Two contacts bring the power of a toy remote's battery out to its leads, one at each pole of the AAA row. The yearly need is 100,000.

Measure from the middle of the contact's slot, at the ceiling of the battery bay. The slot is 10.45 mm wide at the ceiling, with sides that lean out by 0.7° each toward the door, in a groove 0.62 mm deep, and open toward the door, whose inner face is 10.8 mm from the ceiling. The cell's axis is 5.4 mm from the ceiling and 0.375 mm to the right of the middle, seen from the cell with the ceiling up, at both poles. At one pole the cell's pip, at least 0.8 mm high, must touch while its shoulder stays off the bay's ribs, which bound the groove and are 1 mm thick. At the other a coil spring, 5 mm inside, is soldered on.

The ceiling is 1.4 mm thick, with an opening 4.6 x 1.1 mm on the middle. A lead 1 mm thick is soldered on beyond it. Current is under 0.2 A. Fit it by pushing, with no other fastener.

The lead has to join outside the bay, so contact and terminal are one flat piece: a plate in the slot and a tag through the ceiling. No bend is needed. It is stamped from 0.46 mm DC01 steel and nickel plated, which resists rust and takes solder.

The tag is 3.4 mm wide and 6 mm long, so 4.6 mm stands clear of the ceiling. Radii of 0.5 mm at its root avoid a sharp corner, and the 4.6 mm opening leaves 0.1 mm beside them. A 1.5 mm hole in the tag pilots the strip in the die and then takes the lead.

The plate is 9.85 x 10.6 mm. A barb on each edge bites 0.17 mm into the slot's side: 0.22 mm as set out, less what the tip's radius and the slot's draft take. One embossed stud, 0.8 mm high, meets the cell's pip or centres the spring, so one design serves both poles.

CAD program (CadQuery, mm):

```python
"""End contact, with a solder tag. It lies on its back: the bay's ceiling is at y = 0, the tag points to +y and the cell is on the +z side."""

import cadquery as cq

AAA_PITCH = 10.8
AAA_Z = 7
BAY_W = 32.8
BAY_TOP = 12.4
CONTACT_T = 0.46
CONTACT_H = 10.6
CONTACT_CORNER = 0.5
CONTACT_PLAY, CONTACT_BITE = 0.3, 0.22
STUD_D, STUD_H = 3, 0.8  # an embossed stud meets the plus pip, which keeps the cell 0.4 off the ribs, or centres a spring
TAG_W, TAG_H, PILOT_HOLE = 3.4, 6, 1.5  # the die's pilot hole is also the tag's eye
DIVIDE = AAA_PITCH / 2  # from the bay's middle to the middle of the rib beside the slot
END_CONTACT_W = BAY_W / 2 - DIVIDE - 0.55


def contact_corners(slot, tag=False):
    """(x, y, radius) round a contact for a slot of that width; the barb on each edge bites into the bay."""
    edge, tip = slot / 2 - CONTACT_PLAY, slot / 2 + CONTACT_BITE
    half = [(edge, -CONTACT_H, CONTACT_CORNER), (edge, -3.7, 0.25), (tip, -3, 0.25), (edge, 0, CONTACT_CORNER)]
    half += [(TAG_W / 2, 0, CONTACT_CORNER), (TAG_W / 2, TAG_H, CONTACT_CORNER)] * tag
    return [*half, *((-x, y, r) for x, y, r in reversed(half))]


def contact_blank(corners):
    blank = cq.Workplane("XY").polyline([(x, y) for x, y, _ in corners]).close().extrude(CONTACT_T)
    for x, y, r in corners:
        blank = blank.edges(cq.selectors.NearestToPointSelector((x, y, CONTACT_T / 2))).fillet(r)
    return blank


END_CONTACT = contact_corners(END_CONTACT_W, tag=True)
END_X = (END_CONTACT_W - BAY_W) / 2
END_STUDS = [(-AAA_PITCH - END_X, AAA_Z - BAY_TOP)]
END_PILOT = (0, TAG_H - TAG_W / 2)


def emboss(contact, studs):
    """Raises the studs on the contact."""
    cone = cq.Solid.makeCone(STUD_D / 2 + STUD_H, STUD_D / 2, STUD_H)
    for x, y in studs:
        contact = contact.union(cq.Workplane(obj=cone.translate(cq.Vector(x, y, CONTACT_T))))
        contact = contact.cut(cq.Workplane(obj=cone.translate(cq.Vector(x, y, 0))))
    return contact


contact = (
    contact_blank(END_CONTACT)
    .faces(">Z")
    .workplane(origin=(*END_PILOT, 0))
    .hole(PILOT_HOLE)
)

result = emboss(contact, END_STUDS)
```
